We need the upright that carries a palletizing robot's arm inside its control cabinet. Take the top of the sole plate as zero. The sole is 300 mm square, with M12 cap screws at ±116 mm in the corners and at 116 mm on the middle of each side, all tightened from above. The head plate's underside lies at 1,004 mm. It is 210 mm square, and four M12 cap screws with Ø18 heads hang below it at ±87 mm; a key must reach them. Both plates are welded to the upright's ends. The arm puts a steady 940 N m of bending into the head, in any direction as it slews, with peaks of 1,404 N m, and up to 800 N m of twist. At the arm's end, 1,800 mm out, the column's own bending may cost 1 mm at most under the steady load. It stays dry. We build 300 a year.

Stiffness sizes this piece, not strength. The moment comes from every side and there is twist as well, so I want a closed section that is equally stiff both ways: square steel tube. In 150 × 150 × 10 mm with 20 mm corners the second moment is about 17 × 10⁶ mm⁴. The tilt is 940,000 × 1,004 / (210,000 × 17 × 10⁶) = 0.26 mrad, or 0.5 mm at 1,800 mm. A 120 × 8 tube would give about 1.1 mm and miss the limit. Stress at the 1,404 N m peak is only about 6 MPa with the arm square to a face, and 8 MPa with it over a corner, so plain S235 does.

The faces lie at 75 mm, clear of the sole's screw heads, which start at 107. The rounded corners leave 16 mm to the heads under the top plate. The part is stock tube sawn square to 1,004 mm, with no holes.

CAD program (build123d, mm):

```python
"""Column. Drawn lying along x about its middle, 502 mm to each end; either end may stand on the sole."""

from build123d import *

TOP = 1200
DECK_TOP = 150
STUD = 16
COLUMN, COLUMN_WALL, COLUMN_ROUND = 150, 10, 20
SOLE_THICK = 25
HEAD_THICK = 25
HEAD_PROUD = 4
COLUMN_LENGTH = TOP + HEAD_PROUD - HEAD_THICK - DECK_TOP - SOLE_THICK
LOW = (Align.CENTER, Align.CENTER, Align.MIN)
PAD_HOLE = STUD + 4
size = COLUMN
wall = COLUMN_WALL
corner = COLUMN_ROUND
length = COLUMN_LENGTH
holes = ()

with BuildPart() as tube:
    with BuildSketch(Plane.YZ):
        RectangleRounded(size, size, corner)
        RectangleRounded(size - 2 * wall, size - 2 * wall, corner - wall, mode=Mode.SUBTRACT)
    extrude(amount=length / 2, both=True)
    for x in holes:
        with Locations((x, 0, -size / 2)):
            Cylinder(PAD_HOLE / 2, wall, align=LOW, mode=Mode.SUBTRACT)

result = tube.part
```
